- The glossy black head of a nose trimmer. Wet fingers twist it off by 30 degrees, with up to about 0.2 N m, and rinse it.
- Datum: its lower rim, on the axis; heights upward in mm.
- Guard: steel tube 7.5 across, flange 10 x 0.5 with its underside at 17.4, 0.6 fillet above it. It stands up to 28 and must never come loose.
- Lock ring, cemented inside: a cone 17.14 across at the rim and 14.94 at 7.0.
- Cutter: enters from below, blade 6.9 wide, and must find the guard by itself. In use its 7.4 collar turns at 13.2 to 14.5.
- Cap: bore 20.3 at the rim; three nibs at radius 9.8 and height 0.6 need something to snap behind; inner skirt, bore 13.5, from 17 up.
- 300,000 a year.

The guard must never come loose, so I mould the shell round its flange, in ABS, which is glossy and takes cement for the lock ring. There is 1.1 mm of plastic above the flange and 1 mm under its edge.

Outside, a bead of radius 10 at height 1.5 gives the cap's nibs 0.2 mm to snap behind. Above it a cone narrows to a step at 8, then to 12.8 mm across at the top, which enters the cap's skirt. Four grooves in two opposite pairs, 0.35 mm deep, give wet fingers a hold. They run out upward at the step, so the mould's upper half can draw off them, and about 0.9 mm of wall is left behind them.

Inside, the room narrows from the lock ring's seat toward an 8.7 mm throat. That funnel leads the blade to the guard, and the space below it collects clippings. With the head off, it is open right through for rinsing.

The model, in CadQuery:

```python
"""Head shell."""

import cadquery as cq

HEAD_H, HEAD_TOP_R, HEAD_FOOT_R = 19, 6.4, 9.7
BEAD_R, BEAD_Z, CONE_R, CONE_Z = 10, 1.5, 9.55, 2.1
STEP_Z, STEP_R, STEP = 8, 8.65, 0.75
GROOVE_ANGLES = (-18, 18, 162, 198)
GROOVE_Z, GROOVE_R, GROOVE_DEEP = 3.9, 1, 0.35
GUARD_D = 7.5
GUARD_H = 10.6
GUARD_OUT = 9
GUARD_WALL = 0.5
FLANGE_D = 10
FLANGE_ROUND = 0.6
GUARD_SEAT = HEAD_H + GUARD_OUT - GUARD_H
RING_FOOT_R = 8.6
RING_TOP_R = 7.5
RING_H = 7


def profile(*corners):
    """A closed outline through (x, y) or (x, y, corner radius)."""
    points = [corner[:2] for corner in corners]
    outline = cq.Sketch().polygon(points + points[:1])
    for x, y, radius in (corner for corner in corners if len(corner) == 3):
        outline = outline.vertices(cq.selectors.NearestToPointSelector((x, y, 0))).fillet(radius).reset()
    return outline


tube, flange, throat, ceiling = GUARD_D / 2, FLANGE_D / 2, GUARD_D / 2 + FLANGE_ROUND, GUARD_SEAT - 1
outside = [(HEAD_FOOT_R, 0), (BEAD_R, BEAD_Z), (CONE_R, CONE_Z), (STEP_R, STEP_Z, 0.25), (STEP_R - STEP, STEP_Z), (HEAD_TOP_R, HEAD_H, 0.7)]
# Bed of the guard's flange, funnel for the cutter, chamber for clippings and seat of the lock ring
inside = [(tube, HEAD_H), (tube, GUARD_SEAT + GUARD_WALL, FLANGE_ROUND), (flange, GUARD_SEAT + GUARD_WALL), (flange, GUARD_SEAT),
          (throat, GUARD_SEAT), (throat, ceiling), (HEAD_TOP_R - 0.8, ceiling - 0.6, 0.4), (STEP_R - STEP - 1.1, RING_H), (RING_TOP_R, RING_H), (RING_FOOT_R, 0)]
slope = cq.Vector(STEP_R - CONE_R, 0, STEP_Z - CONE_Z)
foot = cq.Vector(CONE_R + GROOVE_R - GROOVE_DEEP, 0, CONE_Z) + slope * ((GROOVE_Z - CONE_Z) / slope.z)
groove_plane = cq.Plane(origin=foot, xDir=(0, 1, 0), normal=slope)
groove = (
    cq.Workplane(groove_plane)
    .circle(GROOVE_R)
    .extrude(STEP_Z)
    .union(cq.Workplane(groove_plane).sphere(GROOVE_R))
)

shell = cq.Workplane("XZ").placeSketch(profile(*outside, *inside)).revolve(360, (0, 0, 0), (0, 1, 0))
for angle in GROOVE_ANGLES:
    shell = shell.cut(groove.rotate((0, 0, 0), (0, 0, 1), angle))

result = shell
```
